- Grounds a plug-in module to its sheet-metal cage all round the opening, at 10 GHz: contacts under 3 mm apart where possible.
- Datum (mm): y rearward from the cage stop.
- Module: 13.55 x 8.55, with a recess 0.12 deep to y 9.4 and a groove 0.45 deeper at y 0 to 1.2.
- Pockets to hold it by, 2.1 wide, 1.1 long, 0.33 deep: two on top (x ±4.5) and one mid-side each, with front walls at y 4.65; two below, running outward from x ±4.5 at y 7.5.
- Cage: 14 x 8.95 inside. Nothing over 0.5 proud of the module.
- Underside: the middle 5.8 stays free for the cage's latch tongue.
- The module goes in with 18 N at most, and must go on working after many insertions.
- 200,000 a year.

Contact at many points, in a gap of about 0.2 a side, calls for thin spring fingers. I use 301 spring stainless, 0.12 thick, so the band lies flush in its recess. A progressive die cuts and forms the fingers flat, and the strip is then wrapped round a mandrel.

There are six fingers on top, four a side and two on each end that wraps below, at 1.7 to 2.1 pitch. The band's ends stop 5.8 apart, clear of the tongue.

Crests stand 0.48 proud on top, 0.44 at the sides and 0.30 below. The cage presses a side row in by 0.21. At 3EI/L³ = 7.3 N/mm a finger, four give 6 N with rigid roots, and somewhat less as the band yields.

The tips turn inward and dip into the groove, so the cage's edge cannot catch them. Six tabs are pressed into the pockets; the front four bear on the end walls when insertion drags the band forward.

The part in CadQuery (millimetres):

```python
"""EMI collar. Until it is fitted, the tabs lie flat."""

from math import cos, radians, sin
import cadquery as cq

WIDTH = 13.55
HEIGHT = 8.55
STRIP, COLLAR_R, COLLAR_BEND_R, COLLAR_END = 0.12, 0.48, 0.6, 9.35
SLOT_END, ROOT_Y, CREST_Y, TIP_Y, CREST_R, TIP_R, FINGER_GAP = 3.95, 3.85, 1.2, 0.2, 1.2, 0.3, 0.25
TOP_ROW, SIDE_ROW = (6, 2.1, 0.55), (4, 1.9, 0.49)  # fingers: count, pitch, rise
LOW_ROW, FLANGE_X, FLANGE_FINGER = (2, 1.7, 0.32), 2.9, 1.7  # the band's ends under the module, either side of the cage's tongue
TAB_X = 4.5
TAB_Y = 5.75
TAB_W = 1.6
TAB_L = 0.9
TAB_WINDOW = 1.3
TAB_ANGLE = 22
FLANGE_TAB = (4.5, 7.5)  # x, y; it points outward, and hooks the band's end into the module's pocket
BAND_X, BAND_LOW, BAND_TOP = (WIDTH - STRIP) / 2, STRIP / 2, HEIGHT - STRIP / 2
TABS = []
for way in (-1, 1):
    TABS += [
        cq.Location((way * TAB_X, TAB_Y, BAND_TOP)),
        cq.Location((way * BAND_X, TAB_Y, HEIGHT / 2), (0, way * 90, 0)),
        cq.Location((way * FLANGE_TAB[0], FLANGE_TAB[1], BAND_LOW), (0, 180, 0)) * cq.Location((0, 0, 0), (0, 0, -way * 90)),
    ]


def row(count, pitch):
    return [(k - (count - 1) / 2) * pitch for k in range(count)]


def bent_strip(corners, thickness, width, *radii):
    """A strip whose middle runs through these corners in y and z; one inside radius for each bend."""
    points = [cq.Vector(*c) for c in corners]
    runs = [(b - a).normalized() for a, b in zip(points, points[1:])]
    normals = [cq.Vector(-d.y, d.x) for d in runs]
    mitres = [
        (n + m) * (thickness / 2 / (1 + n.dot(m)))
        for n, m in zip(normals[:1] + normals, normals + normals[-1:])
    ]
    left = [p + m for p, m in zip(points, mitres)]
    right = [p - m for p, m in zip(points, mitres)]
    strip = (
        cq.Workplane("YZ", origin=(-width / 2, 0, 0))
        .polyline([(p.x, p.y) for p in left + right[::-1]])
        .close()
        .extrude(width)
    )
    for k, radius in enumerate(radii, 1):
        turns_left = runs[k - 1].cross(runs[k]).z > 0
        inside, outside = (left[k], right[k]) if turns_left else (right[k], left[k])
        for p, r in ((inside, radius), (outside, radius + thickness)):
            strip = strip.edges(cq.selectors.NearestToPointSelector((0, p.x, p.y))).fillet(r)
    return strip


def finger_line(rise):
    return [(SLOT_END, 0), (ROOT_Y, 0), (CREST_Y, rise), (TIP_Y, 0)]


def finger(pitch, rise):
    part = bent_strip(finger_line(rise), STRIP, pitch - FINGER_GAP, COLLAR_BEND_R, CREST_R)
    # the two short edges at the front end
    return part.faces("<Y").edges("not |X").fillet(TIP_R)


def band_block(width, height, radius):
    """A rounded block as long as the band, centred on the collar's opening."""
    return (
        cq.Workplane("XZ", origin=(0, COLLAR_END, HEIGHT / 2))
        .rect(width, height)
        .extrude(COLLAR_END - SLOT_END)
        .edges("|Y")
        .fillet(radius)
    )


fitted = True

if fitted:
    tab_line = [(0, 0), (-FINGER_GAP, 0), (-FINGER_GAP - TAB_L * cos(radians(TAB_ANGLE)), -TAB_L * sin(radians(TAB_ANGLE)))]
    tab = bent_strip(tab_line, STRIP, TAB_W, COLLAR_BEND_R)
else:
    tab = bent_strip([(0, 0), (-FINGER_GAP - TAB_L, 0)], STRIP, TAB_W)

rows = [(cq.Location((0, 0, BAND_TOP)), TOP_ROW)]
for way in (-1, 1):
    rows += [
        (cq.Location((way * BAND_X, 0, HEIGHT / 2), (0, way * 90, 0)), SIDE_ROW),
        (cq.Location((way * (FLANGE_X + FLANGE_FINGER), 0, BAND_LOW), (0, 180, 0)), LOW_ROW),
    ]

# the band, open at the bottom between its two ends
collar = band_block(WIDTH, HEIGHT, COLLAR_R + STRIP).cut(
    band_block(WIDTH - 2 * STRIP, HEIGHT - 2 * STRIP, COLLAR_R)
)
collar = collar.cut(
    cq.Workplane("XZ", origin=(0, COLLAR_END, 0))
    .rect(2 * FLANGE_X, 4 * STRIP)
    .extrude(COLLAR_END - SLOT_END)
)

for face, (count, pitch, rise) in rows:
    one = finger(pitch, rise).val()
    for u in row(count, pitch):
        collar = collar.union(cq.Workplane(obj=one.moved(face * cq.Location((u, 0, 0)))))

window = (
    cq.Workplane("XY")
    .box(TAB_W + 2 * FINGER_GAP, TAB_WINDOW, 2 * STRIP)
    .translate((0, -TAB_WINDOW / 2, 0))
)
for place in TABS:
    collar = collar.cut(cq.Workplane(obj=window.val().moved(place)))
for place in TABS:
    collar = collar.union(cq.Workplane(obj=tab.val().moved(place)))

result = collar
```
